Close the underside of a robotic mower's display housing, so that its LED board stays dry under water jets.

The datum is the centre of the housing's opening, with x forward and y toward the mower's middle.
1. The opening is 163 × 192 mm, the longer side along y. Its corners are nearly sharp at −y and have a 27.5 mm radius at +y. The walls lean in by 1° toward the inside. The housing is polycarbonate.
2. Four posts inside end 2.5 mm short of the rim, at (±74, −52.5) and (±74, 60.5). Screws of 3.5 mm come up into them through the mower's deck, on which the rim stands.
3. The board's lead leaves downward through a cable gland with an M12 thread at (−30, −21.5). The deck has a 24 mm hole there.
4. A tug of 30 N on the lead must do no harm.

The display sits in the sun. 30,000 pieces a year.

The space between posts and deck settles the thickness. A flat plate of 2.5 mm fills it exactly, so each screw clamps deck, plate and post in one stack and can't bend the plate.

I use polycarbonate, like the housing. Both then grow alike in the sun, and the bonded joint round the edge isn't sheared. The plate is 0.1 mm smaller than the opening on every side, and its edge leans by the same 1°, so the adhesive film is even over the full depth. That film doesn't close the screw holes: water can follow a screw up from the deck and creep in between plate and post. So the end of each post, 7 mm across, also gets a thin ring of the adhesive round its hole before the plate goes in.

There are six holes: four of 4.2 mm for the screws, one of 3 mm for a vent and one of 12.3 mm for the gland, whose nut clamps on the flat faces. A tug on the lead draws the plate down onto the deck, which bears the 30 N round the gland's hole.

Injection moulding gives the leaning edge and all the holes in one shot, with no trimming afterwards.

The vent is there for the sun. When that warms a housing without a vent by 40 K, the air in it gains 101 kPa × 40 / 293 = 14 kPa, or 430 N over the area of the plate. That strains the bonds, and a cold jet then sucks water in at any leak. So the plate has the 3 mm hole at (30, −21.5), and a stick-on PTFE vent goes over it on the inside before the plate is bonded in: it lets air through and keeps water out. The deck would cover the hole, so I ask the deck's designer for an 8 mm hole below it.

CAD program (build123d, mm):

```python
"""Display back.

x and y run as in the brief, but its datum, the centre of the opening, is at (0, -142.5) here.
z points into the housing; the rim and the plate's outer face are at z = -27.
"""

import math
from build123d import *

MID_CLEAR = 4.2
DISPLAY_PLAN, DISPLAY_CORNERS = (-84, 84, -241, -44), (2, 2, 30, 30)
DISPLAY_DEPTH = 27
DISPLAY_WALL = 2.5
DISPLAY_SCREWS = [(u, y) for u in (-74, 74) for y in (-195, -82)]
MATRIX_LEAD = (-30, -164)
PLATE_VENT, PLATE_VENT_D = (30, -164), 3  # a stick-on PTFE vent covers this hole on the inside


def slope(degrees):
    return math.tan(math.radians(degrees))


def rect(x0, x1, y0, y1):
    return [(x0, y0), (x1, y0), (x1, y1), (x0, y1)]


def outline(points, radii=0, inset=0, z=0):
    """A polygon with round corners, moved inward by inset."""
    corners = [Vector(x, y, z) for x, y in points]
    radii = radii if isinstance(radii, (list, tuple)) else [radii] * len(corners)
    hand = math.copysign(1, sum(a.cross(b).Z for a, b in zip(corners, corners[1:] + corners[:1])))
    arcs = []
    for before, here, after, radius in zip(corners[-1:] + corners, corners, corners[1:] + corners[:1], radii):
        come, go = (here - before).normalized(), (after - here).normalized()
        here += Vector(-come.Y - go.Y, come.X + go.X) * (hand * inset / (1 + come.dot(go)))
        half = math.acos(max(-1, min(1, come.dot(go)))) / 2
        r = radius and max(radius - inset * hand * math.copysign(1, come.cross(go).Z), 0.4)
        arcs.append((here - come * r * math.tan(half), here + (go - come).normalized() * r * (1 / math.cos(half) - 1), here + go * r * math.tan(half), r))
    edges = []
    for (start, middle, end, r), following in zip(arcs, arcs[1:] + arcs[:1]):
        if r:
            edges.append(Edge.make_three_point_arc(start, middle, end))
        edges.append(Edge.make_line(end, following[0]))
    return Wire(edges)


def prism(points, radii, z0, z1, draft=0, inset=0, at=Plane.XY):
    """The outline at z0, leaning in by the draft toward z1."""
    if not draft:
        return at * Solid.extrude(Face(outline(points, radii, inset, z0)), (0, 0, z1 - z0))
    return at * Solid.make_loft([outline(points, radii, inset, z0), outline(points, radii, inset + abs(z1 - z0) * slope(draft), z1)], ruled=True)


def boss(d, z0, z1, draft=0.5, on=(0, 0), at=Plane.XY):
    """A round post, d across at its tip z1 and wider toward its root z0."""
    way = Plane((*on, z0), x_dir=(1, 0, 0), z_dir=(0, 0, math.copysign(1, z1 - z0)))
    if not draft:
        return at * Solid.make_cylinder(d / 2, abs(z1 - z0), way)
    return at * Solid.make_cone(d / 2 + abs(z1 - z0) * slope(draft), d / 2, abs(z1 - z0), way)


def bore(d, z0, z1, on=(0, 0), at=Plane.XY):
    return boss(d, z0, z1, 0, on, at)


def display_plan(inset, w0=6, w1=-DISPLAY_DEPTH, draft=0):
    return prism(rect(*DISPLAY_PLAN), DISPLAY_CORNERS, w0, w1, draft, inset)


with BuildPart() as back:
    add(display_plan(DISPLAY_WALL + 0.1, -DISPLAY_DEPTH, DISPLAY_WALL - DISPLAY_DEPTH, 1))
    add([bore(d, -DISPLAY_DEPTH, 0, spot) for d, spot in [(12.3, MATRIX_LEAD), (PLATE_VENT_D, PLATE_VENT), *((MID_CLEAR, spot) for spot in DISPLAY_SCREWS)]], mode=Mode.SUBTRACT)

result = back.part
```
